A rubber-tracked carrier has three road wheels a side, each on a bolt between two upright plates. This is the plate nearer the hull. Positions are from the middle axle.

- M20 wheel bolts at 0 and 331 mm either way, all at one height.
- A flat top plate, 486 mm long, lies 112 mm above the axles, on this part's upper edge.
- Two 40 mm square cross members pass through it 95 mm either side, with their undersides 29 mm above the axles.
- The ground is 93 mm below the axles. The track's inner face lies 65 mm below them.
- Worst load: 950 N from one wheel bolt. Tightening a bolt also draws the plate 0.4 mm sideways.
- Mud and stones. Left and right tracks need one each, 400 a year in all.

The cheek is one flat laser-cut plate of 5 mm mild steel. At 950 N a bolt presses its hole with only 950 / (20 x 5) = 9.5 MPa, and the plate can still spring the 0.4 mm that tightening asks for.

Its lower edge has three lobes, one for each 20.5 mm bolt hole. They end 43 mm below the axles, which leaves 22 mm to the track. Between them the edge arches up to about 32 mm above the axles, so mud can leave sideways.

Two 40.5 mm openings with rounded corners let the cross members slide through with half a millimetre of play for welding. About 13 mm of steel remains between each opening's corner and the arch. The outline is the same front to back, so one part serves both tracks.

The part in build123d (millimetres):

```python
"""Inner cheek."""

from math import acos, atan2, cos, dist, sin
from build123d import *

SHEET = 2
FRAME_T = 5
BEAM = (40, 40, 3, 5)
CLEAR = {3: 3.4, 4: 4.5, 5: 5.5, 6: 6.6, 8: 9, 10: 11, 20: 20.5}
HULL_Z = 164
BEAM_SPREAD, BEAM_Z = 95, HULL_Z - SHEET - BEAM[1] / 2  # cross members
BELT_T = 13
LUG_H = 15
WHEEL_D = 130
WHEEL_PITCH = 331
WHEEL_Z = WHEEL_D / 2 + BELT_T + LUG_H
FRAME_TOP = 210
FRAME_L = 486
LOBE_R = 43
ARCH_X, ARCH_Z, ARCH_R, FOOT_X, FOOT_R = 153, 132, 40, 287, 30


def rounded_outline(plane, corners):
    """A closed outline through (u, v) or (u, v, radius)."""
    with BuildSketch(plane) as outline:
        Polygon(*[c[:2] for c in corners], align=None)
        for u, v, radius in (c for c in corners if len(c) == 3):
            fillet(outline.vertices().sort_by_distance((u, v, 0))[0], radius)
    return outline.sketch


def frame_outline(top):
    """A cheek with three lobes for the axles, seen from the side; the origin is the centre axle."""
    run, shoulder = WHEEL_PITCH - FRAME_L / 2, FRAME_TOP - WHEEL_Z - 2 * FRAME_T
    slope = atan2(shoulder, -run) - acos(LOBE_R / dist((0, 0), (run, shoulder)))
    nose = WHEEL_PITCH + LOBE_R * (1 + sin(slope)) / cos(slope)
    right = [(2 * ARCH_X - FOOT_X, -LOBE_R, FOOT_R), (ARCH_X, ARCH_Z - WHEEL_Z, ARCH_R), (FOOT_X, -LOBE_R, FOOT_R), (nose, -LOBE_R, LOBE_R), (FRAME_L / 2, shoulder), (FRAME_L / 2, top)]
    with BuildSketch() as outline:
        add(rounded_outline(Plane.XY, right + [(-c[0], *c[1:]) for c in reversed(right)]))
        with GridLocations(WHEEL_PITCH, 0, 3, 1):
            Circle(CLEAR[20] / 2, mode=Mode.SUBTRACT)
    return outline.sketch


with BuildPart() as cheek:  # welded under the frame's top, not folded from it
    with BuildSketch():
        add(frame_outline(FRAME_TOP - WHEEL_Z - FRAME_T))
        with Locations((0, BEAM_Z - BEAM[1] / 2 - WHEEL_Z)), GridLocations(2 * BEAM_SPREAD, 0, 2, 1):  # the cross members rest in these
            RectangleRounded(BEAM[0] + 0.5, BEAM[1] + 0.5, BEAM[3] - 1, align=(Align.CENTER, Align.MIN), mode=Mode.SUBTRACT)
    extrude(amount=FRAME_T / 2, both=True)

result = cheek.part
```
